A tube is needed to guide the plunger of a breaker's magnetic trip and to keep the coil apart from the iron inside it. It is pushed in from below, through a 6.3 mm hole in the yoke's lower limb and through the coil, which is 6.2 mm wide inside. From the underside of the yoke's upper limb, the lower limb lies 13.4 to 14.2 mm down and a case wall 16.5 mm down. A fixed core, 4.2 mm in diameter, fills the first 5.4 mm on the same axis. Below it a steel plunger, also 4.2 mm, rests on the case wall and must rise 2.5 mm without sticking, after years in damp or warm air. The coil carries 16 A steadily and up to 4.5 kA for an instant. The yearly quantity is 2,000,000.

A plunger that sticks means no short-circuit trip, so the bore must keep its size. I mould the tube in flame-retardant PBT with 30% glass, which hardly swells in damp air as polyamide would.

The bore is 4.62 mm at the lower end and 4.32 mm at the top, so the core pin draws out downward. The plunger has 0.1 to 0.2 mm a side. The outside tapers the same way, from 6.2 mm at the flange to 5.9 mm at the top. This keeps the wall at about 0.8 mm all along and lets the tube enter the coil easily.

A flange of 7.8 mm, 1 mm thick, stops against the underside of the yoke's lower limb. The mould parts and is gated there, away from the sliding surface. Below the flange the tube runs on for 1.2 mm and ends 0.1 mm above the case wall. The wall thus keeps it from slipping out, and the resting plunger is guided along nearly its whole length.

The part in CadQuery (millimetres):

```python
"""Former."""

import math

import cadquery as cq

YOKE_GAP = 13.4
YOKE_T = 0.8
FORMER_D, FORMER_BORE, FORMER_LENGTH, FORMER_FLANGE = 6.2, 4.62, 16.4, (7.8, 1)
FORMER_DRAFT = 0.52


def drafted(radius, length):
    """The radius left after narrowing over the length."""
    return radius - length * math.tan(math.radians(FORMER_DRAFT))


flange = -YOKE_GAP - YOKE_T
flange_end = flange - FORMER_FLANGE[1]

# Half section: the outside narrows both ways from the flange, the bore towards z = 0
result = (
    cq.Workplane("XZ")
    .polyline(
        [
            (FORMER_BORE / 2, -FORMER_LENGTH),
            (drafted(FORMER_D / 2, flange + FORMER_LENGTH), -FORMER_LENGTH),
            (drafted(FORMER_D / 2, FORMER_FLANGE[1]), flange_end),
            (FORMER_FLANGE[0] / 2, flange_end),
            (FORMER_FLANGE[0] / 2, flange),
            (FORMER_D / 2, flange),
            (drafted(FORMER_D / 2, -flange), 0),
            (drafted(FORMER_BORE / 2, FORMER_LENGTH), 0),
        ]
    )
    .close()
    .revolve(360, (0, 0, 0), (0, 1, 0))
)
```
